- Upright in the welded frames of a packaging cell. It has no foot of its own.
- Heights are from the floor. It meets the underside of the top rails at 1,960, and low rails (145 to 185) and middle rails (640 to 680) butt against its sides. All rails are 40 mm square tube.
- Three of the four stand face to face with a footed post of the next frame. Two M8 bolts at 300 and 540 clamp the pair, each through a 14 mm sleeve that crosses the post.
- Two of those three also carry the destacker. At 1,522 the middle of an arm of 30 mm square tube is welded to the face that looks away from the neighbour.
- Load: up to 1 kN down, passed to the footed post or, where there is none, to the rails; 100 N sideways from a person leaning between 680 and 1,960. On a post with an arm, the destacker adds up to 200 N that hangs 350 mm out from the post's middle.
- The lower end is open to hands. Wiped with disinfectant.
- 48 a year.

The rails set the section: 40 mm square tube gives flush faces to weld and wipe. I use 304 with a 3 mm wall, sawn to 1,815 mm, so that it runs from the underside of the low rails to the underside of the top ones.

Strength is no issue. 1 kN on the 347 mm² left beside a sleeve's hole is 2.9 MPa, and 100 N in the middle of the free 1,280 mm bends it 100 × 1,280³ / (48 × 200,000 × 97,000) = 0.2 mm. The destacker's arm asks the most: 200 N × 350 mm = 70,000 N mm enters at 1,522. Just below it the post bears 70,000 × 842 / 1,280 = 46,000 N mm, which is 9.5 MPa, and the arm tips by 70,000 × (842³ + 438³) / (3 × 200,000 × 97,000 × 1,280²) = 0.0005, or 0.2 mm where the load hangs.

Two 14 mm holes go through both walls, 155 and 395 above the lower end, for the sleeves. All four posts get them, though one has no neighbour to bolt to; that keeps a single part. The lower end's edges are broken by 0.3 mm because a hand can reach them.

The part in OpenSCAD (millimetres):

```openscad
// Short post.

$fn = 96;

EDGE_BREAK = 0.3;  // on the cut edges that a hand meets
TUBE = 40;
TUBE_WALL = 3;
TUBE_R = 4;
HEIGHT = 2000;
LOW_TOP = 185;
LINK_BOLTS = [300, 540];  // bolts between two frames, through tubes that are welded into the posts
CRUSH_TUBE = 14;
eps = 0.01;

// A square bar with rounded corners; its corner radius goes from r1 to r2
// about fixed centres, so that its sides move by the same amount.
module bar(h, r1, r2) {
    c = TUBE / 2 - TUBE_R;
    hull()
        for (x = [-c, c], y = [-c, c])
            translate([x, y, 0])
                cylinder(h = h, r1 = r1, r2 = r2);
}

module tube(length) {
    bore_r = TUBE_R - TUBE_WALL;
    difference() {
        hull() {
            bar(length, TUBE_R - EDGE_BREAK, TUBE_R - EDGE_BREAK);
            translate([0, 0, EDGE_BREAK])
                bar(length - EDGE_BREAK, TUBE_R, TUBE_R);
        }
        translate([0, 0, -eps])
            bar(length + 2 * eps, bore_r, bore_r);
        // edge break around the bore
        translate([0, 0, -eps])
            bar(EDGE_BREAK + 2 * eps, bore_r + EDGE_BREAK + eps, bore_r - eps);
    }
}

module post(low, top = HEIGHT) {
    difference() {
        translate([0, 0, low])
            tube(top - TUBE - low);
        for (z = LINK_BOLTS)
            translate([0, 0, z])
                rotate([0, 90, 0])
                    cylinder(h = TUBE + 2 * eps, d = CRUSH_TUBE, center = true);
    }
}

post(LOW_TOP - TUBE);
```
